Please design the mast on which a balanced arm turns freely. Heights are from the floor.

Below, it presses by hand into a round socket, 7.0 mm wide at its mouth, 16 mm up, and 6.82 mm wide at its floor, 8 mm up. A flat ring, 9.4 mm across, surrounds the mouth.

Above, the arm's hub has a blind bore, 3.8 mm wide, that ends in a 90° cone with a 0.7 mm apex radius. The bore widens to 4.1 mm at its mouth. The cone rests on the mast's highest point, at 123.7 mm. The arm should rock about 2° freely, and stop at 6.5° with the tip against the bore's wall and the mouth, 17.2 mm below the tip's centre, against the other side. Everything outside the bore stays below 104 mm.

The load is 33 g, up to 6.5 N mm out of balance. Friction must be as low as possible. 200,000 a year, used indoors.

The hub's geometry fixes the pin. A 0.6 mm tip radius fits inside the apex and keeps friction close to the axis. On the stop the tip's centre is 1.3 mm off the bore's axis, and over 17.2 mm a 6.5° tilt uses 1.96 mm of the play. Half the width of a 2.8 mm pin fills the rest.

Its bending stress is 6.5 / (π × 2.8³ / 32) = 3 MPa, little for ABS. A side knock is worse: about 4 N at the tip bends it permanently. A 45° cone at its root, 0.8 mm high, helps.

Below the pin, a solid column would sink and a tube needs a long core. So the mast is a cross of 1.9 mm fins, injection moulded and parted lengthwise. They taper from 14.8 to 8.6 mm, with two webs between them and a disc at the head and the foot.

The spigot's fins carry crush ribs, about 0.1 mm tight over 4.2 mm, and shoulders on the fins rest on the socket's ring.

The model, in CadQuery:

```python
"""Mast. A cross of four fins with discs and webs, parted on y = 0."""

import math
import cadquery as cq

WALL = 1.2
PLUG_CRUSH = 0.12  # over its crush ribs the spigot is about so much larger than its socket, and it goes home with 20 to 30 N
CRUSH_R = 0.3
CORE_PLAY = 0.1  # between its ribs the spigot is so much smaller than its socket
LEAD_IN = 0.3
DOME_TOP_Z = 16
SPIGOT_D = 7
SPIGOT_L = 8
SPIGOT_TAPER = 0.09  # a side, over its length
SPIGOT_RIB_L = 4.2  # it drops in freely until its crush ribs meet the socket
MAST_FOOT_D = 15
MAST_FOOT_Z = 17  # the fins stand on the socket's ring, and hold the foot 1 mm above it
MAST_FOOT_T = 1.5
MAST_FIN = 1.9
MAST_WEB_T = 1.3
MAST_WEBS = (47, 82)
MAST_WAIST = 8.6
MAST_HEAD_Z = 102.5
PIN_D = 2.8  # pivot pin
PIN_FILLET = 0.8
PIN_TIP_R = 0.6
PIN_TIP_ANGLE = 5  # to its axis
PIN_TIP_Z = 123.1  # the tip's centre


def mast_span(z):
    """The mast's width over its fins at that height."""
    foot = MAST_FOOT_Z + MAST_FOOT_T
    return MAST_WAIST + (MAST_FOOT_D - 0.2 - MAST_WAIST) * max(MAST_WEBS[1] - z, 0) / (MAST_WEBS[1] - foot)


def mast_slab(low, high):
    """The room for a disc or web across the mast, drafted from the parting."""
    reach = MAST_FOOT_D / 2 + 0.5
    return (
        cq.Workplane("YZ")
        .polyline([(-reach, low + 0.1), (0, low), (reach, low + 0.1), (reach, high - 0.1), (0, high), (-reach, high - 0.1)])
        .close()
        .extrude(reach, both=True)
    )


foot, spigot, end = MAST_FOOT_Z + MAST_FOOT_T, (SPIGOT_D - CORE_PLAY) / 2, DOME_TOP_Z - SPIGOT_L
tip = math.radians(PIN_TIP_ANGLE)
touch = (PIN_TIP_R * math.cos(tip), PIN_TIP_Z + PIN_TIP_R * math.sin(tip))

# outline of spigot and fins
outline = [
    (0, end + 0.2),
    (spigot - 0.6, end + 0.3),
    (spigot - SPIGOT_TAPER + 0.01, end + 0.8),
    (spigot, DOME_TOP_Z),
    (MAST_FOOT_D / 2 - WALL, DOME_TOP_Z),
    (MAST_FOOT_D / 2 - WALL, MAST_FOOT_Z + 0.5),
    (mast_span(foot) / 2, MAST_FOOT_Z + 0.5),
    (mast_span(foot) / 2, foot),
    (MAST_WAIST / 2, MAST_WEBS[1]),
    (MAST_WAIST / 2, MAST_HEAD_Z + 1),
    (0, MAST_HEAD_Z + 1),
]
mast = cq.Workplane("XZ").polyline(outline).close().revolve(360, (0, 0, 0), (0, 1, 0))

reach, thin = MAST_FOOT_D / 2 + 0.5, MAST_FIN / 2 - 0.15
fin_h = MAST_HEAD_Z - MAST_WEB_T / 2
cross = (
    cq.Workplane("XY")
    .polyline([(MAST_FIN / 2, 0), (thin, reach), (-thin, reach), (-MAST_FIN / 2, 0), (-thin, -reach), (thin, -reach)])
    .close()
    .extrude(fin_h)
    .union(cq.Workplane("XY").rect(2 * reach, MAST_FIN).extrude(fin_h))
)
for low, high in ((end - 1, end + 2), (MAST_HEAD_Z - MAST_WEB_T, MAST_HEAD_Z)):
    cross = cross.union(mast_slab(low, high))
for z in MAST_WEBS:  # diamond webs from fin to fin
    web = (
        cq.Workplane("XY", origin=(0, 0, z))
        .polygon(4, mast_span(z) + MAST_FIN)
        .extrude(MAST_WEB_T, both=True)
        .intersect(mast_slab(z - MAST_WEB_T / 2, z + MAST_WEB_T / 2))
    )
    cross = cross.union(web)
mast = mast.intersect(cross)

# crush ribs on the spigot's fins
along = cq.Plane(
    origin=((SPIGOT_D + PLUG_CRUSH) / 2 - CRUSH_R, 0, DOME_TOP_Z + 0.5),
    normal=(-SPIGOT_TAPER, 0, -SPIGOT_L),
)
rib_end = along.toWorldCoords((0, 0, SPIGOT_RIB_L + 0.5))
rib = cq.Workplane(obj=cq.Solid.makeCylinder(CRUSH_R, SPIGOT_RIB_L + 0.5, along.origin, along.zDir)).union(
    cq.Workplane(obj=cq.Solid.makeCone(CRUSH_R, CRUSH_R / 2, 2 * LEAD_IN, rib_end, along.zDir))
)
for angle in (0, 90, 180, 270):
    mast = mast.union(rib.rotate((0, 0, 0), (0, 0, 1), angle))

# foot
mast = mast.union(
    cq.Workplane("XY").circle(MAST_FOOT_D / 2).extrude(MAST_HEAD_Z).intersect(mast_slab(MAST_FOOT_Z, foot))
)

# pivot pin
middle = (tip + math.pi / 2) / 2
pin = (
    cq.Workplane("XZ")
    .moveTo(*touch)
    .lineTo(PIN_D / 2, touch[1] - (PIN_D / 2 - touch[0]) / math.tan(tip))
    .lineTo(PIN_D / 2, MAST_HEAD_Z + PIN_FILLET)
    .lineTo(PIN_D / 2 + PIN_FILLET + 0.3, MAST_HEAD_Z - 0.3)
    .lineTo(0, MAST_HEAD_Z - 0.3)
    .lineTo(0, PIN_TIP_Z + PIN_TIP_R)
    .threePointArc((PIN_TIP_R * math.cos(middle), PIN_TIP_Z + PIN_TIP_R * math.sin(middle)), touch)
    .close()
    .revolve(360, (0, 0, 0), (0, 1, 0))
)

result = mast.union(pin)
```
